- Frames the round glowing end of a tuning indicator tube on a radio's front.
- Sits on a cloth-covered board with a 38 mm hole; the cloth's cut edge round the hole must not show. Datum: the cloth's face and the hole's axis.
- The tube is 30 in diameter, and its end stands 3.5 behind the datum. The glowing part is 23 across; the glass round it should be hidden. The tube is drawn out to the rear and must not be gripped.
- A bright ring, 37.5 outside, 34.5 inside and 0.5 thick, decorates the front.
- Room: 21.5 from the axis, 9 forwards, 9 rearwards.
- No load but a duster; up to 55 °C from the tube.
- Quantity: 20,000 a year.

The shape is a small round frame with a lip, a spigot and a seat for a ring, in a warm place. Compression-moulded phenolic gives all of it in one shot, and it stands 55 °C easily.

The flange is 41 across and 7 high. It overlaps the hole by 1.5 mm all round, which covers the cut cloth. A spigot of 37.7, 6 long, centres it and takes the glue. The spigot's bore is 34, so the tube has 2 mm of air all round and slides out freely.

In front of the tube the opening narrows to 25: it shows the 23 mm glow and hides the rim of the glass. From there a funnel widens to about 33 at the front, so the glow can be seen from the side.

The ring lies in a groove 0.3 deep with 0.1 mm of play at each edge, and stands 0.2 proud. The outer wall has 1.5° of draft.

The model, in OpenSCAD:

```openscad
// Eye bezel.

$fn = 96;

SLIP = 0.3;
EYE_D = 41;
EYE_BORE = 25;
EYE_H = 7;
EYE_RING = [37.5, 34.5];
EYE_SPIGOT = 38;
EYE_TUBE_D = 30;
INLAY = 0.3;
DRAFT = tan(1.5);
END_PLAY = 0.2;

outer = EYE_D / 2;
spigot = (EYE_SPIGOT - SLIP) / 2;
seat = EYE_TUBE_D / 2 + 2;
length = 6;

// Rounded rims of the top face
fillet = 0.6;
rim_outer = outer - EYE_H * DRAFT;
rim_inner = EYE_RING[1] / 2 - 1;
lean_outer = atan(DRAFT);
lean_inner = atan2(rim_inner - (EYE_BORE / 2 + 2), EYE_H - 3);

function arc(centre, r, from, to, steps = 16) = [
    for (i = [0 : steps])
        let (a = from + (to - from) * i / steps)
            centre + r * [cos(a), sin(a)]
];

module make_ring(outer, inner, thickness) {
    linear_extrude(thickness)
        difference() {
            circle(outer / 2);
            circle(inner / 2);
        }
}

module bezel() {
    difference() {
        rotate_extrude()
            polygon(concat(
                [[outer, 0]],
                arc([rim_outer + fillet * (DRAFT - 1 / cos(lean_outer)), EYE_H - fillet],
                    fillet, lean_outer, 90),
                arc([rim_inner + fillet * (1 / cos(lean_inner) - tan(lean_inner)), EYE_H - fillet],
                    fillet, 90, 180 - lean_inner),
                [
                    [EYE_BORE / 2 + 2, 3], [EYE_BORE / 2 + 1, 3],
                    [EYE_BORE / 2, 1.5], [EYE_BORE / 2, 0],
                    [seat, 0], [seat + 0.1, -length],
                    [spigot - 0.1, -length], [spigot, 0]
                ]
            ));
        translate([0, 0, EYE_H - INLAY])
            make_ring(EYE_RING[0] + END_PLAY, EYE_RING[1] - END_PLAY, 1);
    }
}

bezel();
```
